- Holds one cloth leaf in an arch over the floor of an ornamental bird cage.
- Root: a hole 1.1 mm in diameter and 6 mm deep in a plywood floor, under 1 mm of felt. It is glued there.
- Leaf: 21 mm long and 15 mm wide, with a crease shaped for a 1 mm round stalk. It is glued along 13 mm, and its last 8 mm run on beyond the stalk.
- The leaf's midrib must slope down at about 40° to the floor, with its tip 3 to 8 mm above the felt.
- Nothing may stand more than 25 mm above the felt.
- The only load is the leaf. The florist may want to turn or ease the sprig by hand.
- Indoor air; 400 a year.

The hole and the leaf's crease both ask for 1 mm round stock. Brass wire can be cut and bent without tooling, does not rust, and still gives when the sprig is arranged by hand.

The stalk is 24 mm straight, then a bend of 130° at 2 mm radius, then 15 mm straight. With 5 mm in the plywood and 1 mm in the felt, 18 mm stands clear before the bend. The crest is about 20 mm above the felt, inside the 25 mm allowed.

Turning 130° from upright leaves the end sloping down at 40°. Its 15 mm take the 13 mm of glued leaf and keep the leaf's base 2 mm clear of the bend. The end of the wire is about 10 mm above the felt, and the leaf's tip about 5 mm.

The model, in FreeCAD:

```python
"""Tall stalk."""

import FreeCAD as App
import Part
from FreeCAD import Vector

STALK_D = 1
STALKS = {"Tall stalk": [("FEED", 24), ("BEND", 130, 2), ("FEED", 15)]}


def route(moves):
    """The centre line of a bent wire that starts up z and first bends toward x."""
    edges, at = [], App.Placement()
    for word, amount, *more in moves:
        if word == "FEED":
            end = at * App.Placement(Vector(0, 0, amount), App.Rotation())
            edges.append(Part.LineSegment(at.Base, end.Base).toShape())
        else:
            half, end = (at * App.Placement(Vector(0, 0, 0), App.Rotation(Vector(0, 1, 0), a), Vector(more[0], 0, 0))
                         for a in (amount / 2, amount))
            edges.append(Part.Arc(at.Base, half.Base, end.Base).toShape())
        at = end
    return Part.Wire(edges)


def bent_wire(d, moves):
    profile = Part.Wire([Part.Circle(Vector(0, 0, 0), Vector(0, 0, 1), d / 2).toShape()])
    return route(moves).makePipeShell([profile], True, False)


def make_stalk(kind):
    return bent_wire(STALK_D, STALKS[kind])


result = make_stalk("Tall stalk")
Part.show(result)
```
